The forearm of our robot is a straight link, 228 mm long, between a cast elbow and the first wrist joint. Start measuring at the elbow end.

The elbow offers a 67.94 mm spigot, 20 long, with eight radial M4 threads at 11 mm, first at 22.5°, and a radial hole for a 3 mm dowel at 90°, also at 11 mm. These must be done up from outside. The wrist end meets a 76 mm flange with a 62.94 mm pilot, 3 long. Eight M3 screws on a 69 mm circle, first at 22.5°, go 6 mm deep, and a 3 mm dowel sits on that circle at 0°, standing 3.5 mm out.

A 76 mm hose band, 22 wide, clamps round it at 110 mm. Wires run inside. Bending reaches 217 N m at the elbow end. It hangs far out on the arm, so weight counts double. 300 a year.

Weight this far out loads two drives, so most of the length has only a 2 mm wall at the given 76 mm outside. At 217 N m that gives 217,000 / 8,400 = 26 MPa, well within 6061-T6. The ends differ because their neighbours do.

At the elbow a 68 mm socket, 20 mm deep, leaves 4 mm of wall for eight M4 countersinks. They lie 11.1 mm from the face, 0.1 beyond the threads, so the heads pull the tube against the elbow. A radial dowel hole at 90° sets the angle.

At the wrist a 14 mm collar, 7 mm thick, takes the M3 threads, drilled 8 mm deep. Its 63 mm seat is 4 mm deep for the 3 mm pilot, so the faces close first.

The part is turned from thick tube. The thin middle is bored from the elbow end, whose 68 mm mouth admits a stout bar.

The model, in OpenSCAD:

```openscad
/* Forearm tube. */

$fn = 96;

FOREARM = 380;
LEAD_IN = 0.5;
DRAW = 0.1;  // a coupling's countersinks lie this much further from its face than the threads, so that the heads pull the faces tight
COUPLING_SCREWS = 8;
TUBE_SCREWS = 8;
COUPLING_START = 22.5;
DOWEL_D = 3;
DOWEL_DEPTH = 4.5;
CLEARANCE = 4.5;  // M4
COUNTERSINK = 9;

port_x = 60;
m = 3;  // screws
// the link tube at this size's port
link_d = 76;
link_bore = 62;
link_wall = 2;
link_flange_h = 22;

LINK_PILOT = 3;
LINK_THREAD = 11;
LINK_COLLAR = 14;
ELBOW_FACE = 70;
ELBOW_SPIGOT_D = 68;
ELBOW_SPIGOT_H = 20;
ELBOW_SCREW_AT = 11;
FORE_TUBE = FOREARM - ELBOW_FACE - port_x - link_flange_h;
EDGE = 0.3;  // chamfer of the outer edges and the pilot's seat
eps = 0.01;

module circle_of(radius, count, z = 0, start = 0) {
    for (k = [0 : count - 1])
        rotate([0, 0, start + k * 360 / count])
            translate([radius, 0, z])
                children();
}

// The places of a coupling's screws, facing outward on diameter d.
module radial(d, z) {
    circle_of(d / 2, COUPLING_SCREWS, z, COUPLING_START)
        rotate([0, 90, 0])
            children();
}

// A hole down from the origin.
module hole(d, depth) {
    translate([0, 0, -depth])
        cylinder(d = d, h = depth + eps);
}

module countersunk_hole(d, head_d, depth) {
    hole(d, depth);
    translate([0, 0, -head_d / 2])
        cylinder(r1 = 0, r2 = head_d / 2 + eps, h = head_d / 2 + eps);
}

// The tube's thick end takes a flange's pilot and screws; the other end takes the elbow's spigot.
module tube() {
    r = link_d / 2;
    bore = link_bore / 2;
    seat = (link_bore + 1) / 2;
    step = FORE_TUBE - LINK_PILOT - 1;
    collar = FORE_TUBE - LINK_COLLAR;
    socket = ELBOW_SPIGOT_D / 2;

    rotate_extrude($fn = 192)
        polygon([
            [r, FORE_TUBE - EDGE],
            [r - EDGE, FORE_TUBE],
            [seat + EDGE, FORE_TUBE],
            [seat, FORE_TUBE - EDGE],
            [seat, step],
            [bore, step],
            [bore, collar],
            [r - link_wall, collar],
            [r - link_wall, ELBOW_SPIGOT_H],
            [socket, ELBOW_SPIGOT_H],
            [socket, LEAD_IN],
            [socket + LEAD_IN, 0],
            [r - EDGE, 0],
            [r, EDGE]
        ]);
}

difference() {
    tube();

    // flange screws
    circle_of((link_d + link_bore) / 4, TUBE_SCREWS, FORE_TUBE, COUPLING_START)
        hole(m, LINK_THREAD - 3);

    // flange dowel
    translate([(link_d + link_bore) / 4, 0, FORE_TUBE])
        hole(DOWEL_D, DOWEL_DEPTH + 1);

    // elbow pin
    translate([0, link_d / 2, ELBOW_SCREW_AT])
        rotate([-90, 0, 0])
            hole(DOWEL_D, DOWEL_DEPTH + 1);

    // elbow screws
    radial(link_d, ELBOW_SCREW_AT + DRAW)
        countersunk_hole(CLEARANCE, COUNTERSINK, 6);
}
```
